- Job: takes drive from a finger motor's pinion to the worm that bends a robot's fingertip.
- Datum: the motor's front face; distances run along the shaft.
- Pinion: 18 teeth, module 0.3, its axis 4.95 mm away, teeth from 0.5 to 5.4 mm.
- Bushes: 3.03 mm bore, at 8.0 to 11.0 mm and 24.5 to 27.5 mm.
- Thrust bearing: 3 mm bore, at 11.0 to 14.5 mm. It takes the worm's thrust.
- Worm: 2.98 mm bore, from 14.5 to 24.4 mm, fixed to the shaft. Bushes, bearing and worm all go on from the far end.
- Room round the driven end: a 7.2 mm bore.
- Peak torque 0.12 N m, both ways.
- Needed: 24 a year.

The centre distance asks for 2 × 4.95/0.3 − 18 = 15 teeth. Such a gear is only 3.75 mm across at its roots, so a bore for a 3 mm shaft would leave under 0.4 mm of wall. I cut the teeth on the shaft itself.

The toothed end is 5.1 mm across and 4.9 mm wide, matching the pinion. Its roots stand above the 3 mm shaft, so the hob runs out freely over the shaft with no relief groove. Everything else slides on from the far end, and the worm is pressed on with 0.02 mm of interference.

The teeth overhang the first bush by 5 mm. At peak they push sideways with 55 N, so the shaft bends at 55 × 5/2.65 = 104 N/mm² there, which stainless 303 carries. The whole piece, 27 mm long, is turned and then hobbed.

The model, in CadQuery:

```python
"""Tip shaft. It lies along z, with the motor's front face at z = 31.5 and the far end toward +z."""

import math
import cadquery as cq

FINGER_MODULE = 0.3
TIP_TEETH = 15
MESH_Y = (32, 36.9)
BUSH_Y = (39.5, 56)
BUSH_L = 3
BREAK = 0.3


def polar(radius, angle):
    return radius * math.cos(math.radians(angle)), radius * math.sin(math.radians(angle))


def gear_profile(workplane, module, teeth):
    """Involute teeth of 20 degrees, the first on +x, with a tenth of a module of backlash."""
    pitch, pressure = module * teeth / 2, math.radians(20)
    base, tip, root = pitch * math.cos(pressure), pitch + module, pitch - module * 1.25
    involute = lambda angle: math.tan(angle) - angle
    half = lambda r: math.degrees((math.pi / 2 - 0.1) / teeth + involute(pressure) - involute(math.acos(min(base / r, 1))))
    middle, step = (base + tip) / 2, 360 / teeth
    profile = workplane.moveTo(*polar(base, -half(base)))
    for k in range(teeth):
        mid = k * step
        profile = (
            profile
            .threePointArc(polar(middle, mid - half(middle)), polar(tip, mid - half(tip)))
            .lineTo(*polar(tip, mid + half(tip)))
            .threePointArc(polar(middle, mid + half(middle)), polar(base, mid + half(base)))
            .lineTo(*polar(root, mid + half(base)))
            .lineTo(*polar(root, mid + step - half(base)))
            .lineTo(*polar(base, mid + step - half(base)))
        )
    return profile.close()


z0, z1 = MESH_Y
end_radius = FINGER_MODULE * (TIP_TEETH + 2) / 2 - BREAK

# Two 45 degree cones, base to base, break the tooth tips at both ends
cones = (
    cq.Workplane("XZ")
    .polyline([(0, z0), (end_radius, z0), (end_radius + (z1 - z0) / 2, (z0 + z1) / 2), (end_radius, z1), (0, z1)])
    .close()
    .revolve(360, (0, 0, 0), (0, 1, 0))
)
gear = (
    gear_profile(cq.Workplane("XY", origin=(0, 0, z0)), FINGER_MODULE, TIP_TEETH)
    .extrude(z1 - z0)
    .intersect(cones)
)

journal = (
    cq.Workplane("XY", origin=(0, 0, z1))
    .circle(3 / 2)
    .extrude(BUSH_Y[1] + BUSH_L - z1)
    .faces(">Z")
    .chamfer(BREAK)
)

result = gear.union(journal)
```
